Two of these uprights stand side by side at the front of a delivery robot and carry one end of its four trays, a screen and the head.

Heights count from the deck they stand on; depth counts from the face toward the trays.
- Deck: two M6 screws from below, 14.5 mm either side of the middle, 6 mm deep.
- Foot angle: two M5 bolts across, 17.75 mm deep, 18 and 35 mm up.
- Trays: M6 nut plates, 16 x 36 x 5 mm, with a foam pad squeezed to 2 mm behind them, must hold at any height from 77 to 725 mm.
- Crossbars and head bracket: M5 screws in the far face, 30 mm deep, at 161, 343, 443, 653, 756 and 821 mm.

Each tray end brings up to 98 N to the pair. A 100 N push on the head, 916 mm up, is the worst load. The uprights sit behind covers. We need 4,000 a year.

Nuts that hold at any height call for a continuous slot, and an extruded section gives that for nothing. I choose 6063-T6, 40 mm wide and 30 mm deep, sawn to 836 mm, which leaves 15 mm above the top screw.

The slot is 6.6 mm wide between 3 mm lips. Its channel, 17 x 7 mm, takes the 5 mm nut plate and the pad squeezed to 2 mm, and is too narrow for the plate to turn. The nuts go in from the top end.

The far wall is 7.5 mm thick, so M5 threads can be tapped straight into it. Two 5 mm ports run beside the slot and are tapped M6 at the foot, 20 mm deep. Behind the channel the section is hollow, with 4 mm sides, to save weight.

Just above the foot angle, 44 mm up, the push gives 100 x 0.872 / 2 = 44 N m an upright. With 4,260 mm³ that is 10 MPa, and the uprights' bending moves the head about 2.3 mm. The cross holes lie close to the neutral axis. Anodising protects it.

The model, in CadQuery:

```python
"""Front upright."""

import cadquery as cq

SIDES = (-1, 1)
CLEAR = {3: 3.4, 4: 4.5, 5: 5.5, 6: 6.6, 8: 9, 10: 10.5}
DECK_Z = 182
DECK_T = 3
DECK_TOP = DECK_Z + DECK_T
SPACER_L = 100
UPPER_T = 4
UPPER_Z = DECK_TOP + SPACER_L
UPPER_TOP = UPPER_Z + UPPER_T
POST_TAP = 20
UPRIGHT_W = 40
UPRIGHT_D = 30
UPRIGHT_PORT = (14.5, 6)
UPRIGHT_SLOT, UPRIGHT_SIDE, UPRIGHT_WEB_Y, UPRIGHT_BACK = 6.6, 4, 13, 7.5
FRONT_UPRIGHT_TOP = 1125
SHOE_TIES = [(17.75, 18), (17.75, 35)]
CROSSBARS = (450, 632, 732, 942)
HEAD_BRACKET_BOLTS = (1045, 1110)
SLOT_LIP = 3
SLOT_NUT = (16, 36, 5)


def both(points):
    return [(side * x, y) for side in SIDES for x, y in points]


def rounded_bar(width, depth, radius, y, length):
    """A bar along z with rounded corners and its front face at y."""
    return (
        cq.Workplane("XY", origin=(0, y, 0))
        .box(width, depth, length, centered=(True, False, False))
        .edges("|Z")
        .fillet(radius)
    )


def upright_profile(length):
    """A T-slot for the slot nuts on the face at y = 0, two screw ports, and a thick back for tapping."""
    slot = cq.Workplane("XY").rect(UPRIGHT_SLOT, 8).extrude(length)
    nut_channel = rounded_bar(SLOT_NUT[0] + 1, 7, 0.5, SLOT_LIP, length)
    cavity = rounded_bar(
        UPRIGHT_W - 2 * UPRIGHT_SIDE,
        UPRIGHT_D - UPRIGHT_BACK - UPRIGHT_WEB_Y,
        1.5,
        UPRIGHT_WEB_Y,
        length,
    )
    ports = cq.Workplane("XY").pushPoints(both([UPRIGHT_PORT])).circle(5 / 2).extrude(length)
    return (
        rounded_bar(UPRIGHT_W, UPRIGHT_D, 2, 0, length)
        .cut(slot)
        .cut(nut_channel)
        .cut(cavity)
        .cut(ports)
    )


def upright_bar(top, bolts):
    port_taps = cq.Workplane("XY").pushPoints(both([UPRIGHT_PORT])).circle(6 / 2).extrude(POST_TAP)
    shoe_ties = (
        cq.Workplane("YZ")
        .pushPoints(SHOE_TIES)
        .circle(CLEAR[5] / 2)
        .extrude(UPRIGHT_W / 2 + 1, both=True)
    )
    back_taps = (
        cq.Workplane("XZ", origin=(0, UPRIGHT_D, 0))
        .pushPoints([(0, z - UPPER_TOP) for z in bolts])
        .circle(5 / 2)
        .extrude(UPRIGHT_BACK + 1)
    )
    return upright_profile(top - UPPER_TOP).cut(port_taps).cut(shoe_ties).cut(back_taps)


result = upright_bar(FRONT_UPRIGHT_TOP, CROSSBARS + HEAD_BRACKET_BOLTS)
```
